- Rear half of a toy robot's hollow arm. Datum: the shoulder axis and the seam with the front half, arm raised, x outward, z up.
- It turns 39 degrees on a fixed 7.2 mm post. Round the post, the body leaves a space 22 mm across and 5.3 mm deep behind the seam. Below it, the body's side is cut away 10.4 mm deep behind the seam for the lowered arm.
- The front half brings two 4.4 mm spigots, 1 mm past the seam, at (19, -3.6) and (35.5, -10.8). Tapping screws, 2.2 × 6.5 mm with 4.2 mm heads, come in from behind. The front half also has a rib at (29, -12.5) that stops 0.2 mm short of the seam, and a fork on a slider's peg at (-11.7, -10.8), which swings and holds the arm.
- A separate hand leaves at (43.75, -18), pointing 32 degrees down. Its neck is 8.4 mm wide and reaches 5.3 mm behind the seam. Inside the arm it ends in a flange 6.6 mm deep, which must not pull out.
- Two 0.5 mm lamp wires run from the hand to the shoulder and leave inward and down, at 223 degrees. A tug must not reach the lamp.
- A child pushes down on the hand with 15 N, 50 mm out.
- Annual need: 200,000.

The arm has to be light, hollow and tough, which suits an ABS moulding with 1.5 mm walls. At the neck beside the shoulder the closed arm is 13.2 × 10 mm. The push bends it there by 15 × 40 = 600 N mm, and over a section modulus of about 197 mm³ that is 3 MPa. The halves need not share it evenly, though: only the front one has the fork, and this one turns freely on the post. With all of it on one half, at 98 mm³, it is 6 MPa, which ABS, good for some 40 MPa, bears easily.

The hub is 5 mm deep, 0.3 mm less than the space allows, with a bore of about 7.7 mm that turns freely on the post. Beyond it the arm swells to 10 mm and more, which makes room for two screw tubes. Their heads sink into wells and bear on a floor 2.3 mm behind the seam. When the arm is lowered, the edge of the upper arm enters the body's cut-out. It is 10 mm deep there, which leaves 0.4 mm; the raised panels and the forearm are deeper, but stay outside the body.

At the wrist a 1 mm wall comes down to 5.4 mm from the seam. It clears the hand's neck and traps the flange. Halfway along, a rib stops 0.2 mm short of the seam to pinch the wires, and a channel in the hub lets them out.

The part in CadQuery (millimetres):

```python
"""Left arm rear."""

from math import atan2, cos, degrees, pi, radians, sin, tan
import cadquery as cq

LIMB_WALL = 1.5
PIN_DRAFT, SHUT_OFF = 0.6, 3.5  # degrees: bosses and bores, steel on steel
CLEAR, BOSS, WELL, TUBE = 2.4, 4.4, 4.6, 7.2
SPIGOT, SEAT = 1, 1.3  # a boss enters its tube by SPIGOT; SEAT is the floor under the screw's head
PIVOT_BORE = TUBE + 0.4
PIVOT_OUT = 10.4
HUB_R, HUB_DEPTH, ARM_DEPTH = 9.3, 5, 10
UPPER_ARM = [(7, -9.6, 1.2), (17, -13.8, 20), (27, -17.5, 3), (30, 1.2, 3), (5, 13, 1.6), (13.2, 1, 10)]
UPPER_PANEL = [(14, -6.3, 1.5), (22.6, -11.5, 1.5), (23.8, -0.2, 1.5), (14.6, 4, 1.5)]
FOREARM = [(22.3, -15.8, 2.5), (32, -21.6, 12), (40, -24, 2.5), (47.5, -12, 2.5), (42, -6, 20), (25.3, 7.4, 2.4)]
FORE_PANEL = [(29.5, -15.5, 1.5), (38.7, -20, 1.5), (43.5, -12, 1.5), (32.5, -1, 1.5)]
ARM_SCREWS = [(19, -3.6), (35.5, -10.8)]
WIRE_CLAMP, WIRE_PINCH = (29, -12.5), 0.4  # ribs that pinch the lamp's wires, and their gap
WRIST, WRIST_ANGLE = (43.75, -18), -32
WRIST_W, WRIST_DEPTH, WRIST_WALL = 8.4, 5.3, 2
ARM_LEVER, ARM_DROP = 11.7, 10.8  # the arm's peg from the shoulder, with the slider down
PAD_STEPS = 20


def bends(corners):
    """Each corner with the directions into and out of it, and the angle between them."""
    points = [cq.Vector(x, z, 0) for x, z, _ in corners]
    ways = [(b - a).normalized() for a, b in zip(points, points[1:] + points[:1])]
    for p, a, b, corner in zip(points, ways[-1:] + ways, ways, corners):
        yield p, a, b, atan2(a.cross(b).z, a.dot(b)), corner[2]


def inset(corners, by):
    """The outline moved inward."""
    moved = []
    for p, a, b, turn, r in bends(corners):
        q = p + cq.Vector(-a.y - b.y, a.x + b.x, 0) * (by / (1 + a.dot(b)))
        moved.append((q.x, q.y, max(r - by * (1 if turn > 0 else -1), 0.4)))
    return moved


def outline(corners):
    """The lines and arcs round an outline, as a wire at y = 0."""
    knees = list(bends(corners))
    count = len(knees)
    runs = [r * tan(abs(turn) / 2) for *_, turn, r in knees]
    fits = [min(1, ((knees[k - 1][0] - knees[k][0]).Length - 0.2) / max(runs[k - 1] + runs[k], 0.01)) for k in range(count)]
    runs = [run * min(fits[k], fits[(k + 1) % count]) for k, run in enumerate(runs)]
    start = knees[-1][0] + knees[-1][2] * runs[-1]
    path = cq.Workplane("XZ").moveTo(start.x, start.y)
    for (p, a, b, _, _), run in zip(knees, runs):
        begin, end = p - a * run, p + b * run
        path = path.lineTo(begin.x, begin.y).tangentArcPoint((end.x, end.y), relative=False)
    return path.close().val()


def block(x0, x1, width, y0, y1, taper, angle=0, origin=(0, 0)):
    """A rectangle, turned about origin, extruded from y0 to y1; it narrows on the way, or widens if the taper is negative."""
    if taper < 0:
        grow = abs(y1 - y0) * tan(radians(-taper))
        return block(x0 - grow, x1 + grow, width + 2 * grow, y1, y0, -taper, angle, origin)
    plane = cq.Plane(
        origin=(origin[0], y0, origin[1]),
        xDir=(cos(radians(angle)), 0, sin(radians(angle))),
        normal=(0, 1 if y1 > y0 else -1, 0),
    )
    return cq.Workplane(plane).center((x0 + x1) / 2, 0).rect(x1 - x0, width).extrude(abs(y1 - y0), taper=taper)


def post(at, d, y0, y1, taper=PIN_DRAFT):
    """A round along y, of diameter d at y0; it narrows toward y1, or widens if the taper is negative."""
    start, way, length = cq.Vector(at[0], y0, at[1]), cq.Vector(0, y1 - y0, 0), abs(y1 - y0)
    if taper:
        return cq.Solid.makeCone(d / 2, d / 2 - length * tan(radians(taper)), length, start, way)
    return cq.Solid.makeCylinder(d / 2, length, start, way)


def pad(corners, depth, edge, wall=0, full=1.5):
    """A cushion that rises from the parting to a flat top at depth, drawn in by edge; the higher full, the squarer. With wall: the room inside it."""
    corners, depth = inset(corners, wall), depth - wall
    xs, zs, _ = zip(*corners)
    middle_x, middle_z = (min(xs) + max(xs)) / 2, (min(zs) + max(zs)) / 2
    half_x, half_z = (max(xs) - min(xs)) / 2, (max(zs) - min(zs)) / 2
    lean = depth * tan(radians(SHUT_OFF))
    edge = max(edge - wall, lean + 0.5)
    ring = outline(corners)
    sections = []
    for k in range(PAD_STEPS + 1):
        t = k / PAD_STEPS
        v = t - sin(2 * pi * t) / (4 * pi)  # closer together at the foot and the top
        foot, shoulder, top = (1 - v) ** 2, 2 * v * (1 - v) * full, v**2
        total = foot + shoulder + top
        drawn = (shoulder * lean + top * edge) / total
        y = depth * (shoulder + top) / total
        sx, sz = 1 - drawn / half_x, 1 - drawn / half_z
        sections.append(ring.transformGeometry(cq.Matrix([
            [sx, 0, 0, middle_x * (1 - sx)],
            [0, 1, 0, y],
            [0, 0, sz, middle_z * (1 - sz)],
        ])))
    return cq.Solid.makeLoft(sections)


def arm_bodies(wall=0):
    return (
        cq.Workplane(obj=pad(UPPER_ARM, ARM_DEPTH, 3.4, wall))
        .union(pad(FOREARM, ARM_DEPTH + 0.6, 3.6, wall, 1.7))
        .union(post((0, 0), 2 * (HUB_R - wall), 0, HUB_DEPTH - wall, SHUT_OFF))
        .union(block(wall, 16 - wall, 2 * (6.6 - wall), 0, HUB_DEPTH - wall, SHUT_OFF))
    )


def make_left_arm_rear():
    skin = (
        arm_bodies()
        .union(pad(UPPER_PANEL, ARM_DEPTH + 0.45, 1.3, 0, 5))
        .union(pad(FORE_PANEL, ARM_DEPTH + 1.05, 1.3, 0, 5))
    )
    aim = degrees(atan2(-ARM_DROP, -ARM_LEVER))
    room = (
        arm_bodies(LIMB_WALL)
        .union(block(-4, 1, WRIST_W + 0.7, 0, WRIST_DEPTH + 0.1, SHUT_OFF, WRIST_ANGLE, WRIST))
        # way out for the lamp's wires
        .union(block(6, HUB_R + 1, 3.6, 0, HUB_DEPTH - LIMB_WALL - 0.3, SHUT_OFF, aim))
    )

    # what stands inside the room
    room = (
        room.cut(post((0, 0), PIVOT_OUT - 0.4, 0, HUB_DEPTH, -PIN_DRAFT))
        .cut(block(-WRIST_WALL, -1, 10, WRIST_DEPTH + 0.1, ARM_DEPTH, 0, WRIST_ANGLE, WRIST))
        .cut(block(-0.5, 0.5, 4, WIRE_PINCH / 2, ARM_DEPTH, -PIN_DRAFT, -25, WIRE_CLAMP))
    )
    for at in ARM_SCREWS:
        room = room.cut(post(at, TUBE, 0, ARM_DEPTH, -PIN_DRAFT))

    shell = skin.cut(room).cut(post((0, 0), PIVOT_BORE + 0.1, -0.2, HUB_DEPTH, PIN_DRAFT))

    # the socket for the spigot with the screw's hole, and the well for its head
    seat = SPIGOT + SEAT
    for at in ARM_SCREWS:
        shell = (
            shell.cut(post(at, BOSS + 0.2, -0.2, SPIGOT, 0))
            .cut(post(at, CLEAR, 0, seat + 0.2, 0))
            .cut(post(at, WELL, seat, ARM_DEPTH + 2, -PIN_DRAFT))
        )
    return shell


result = make_left_arm_rear()
```
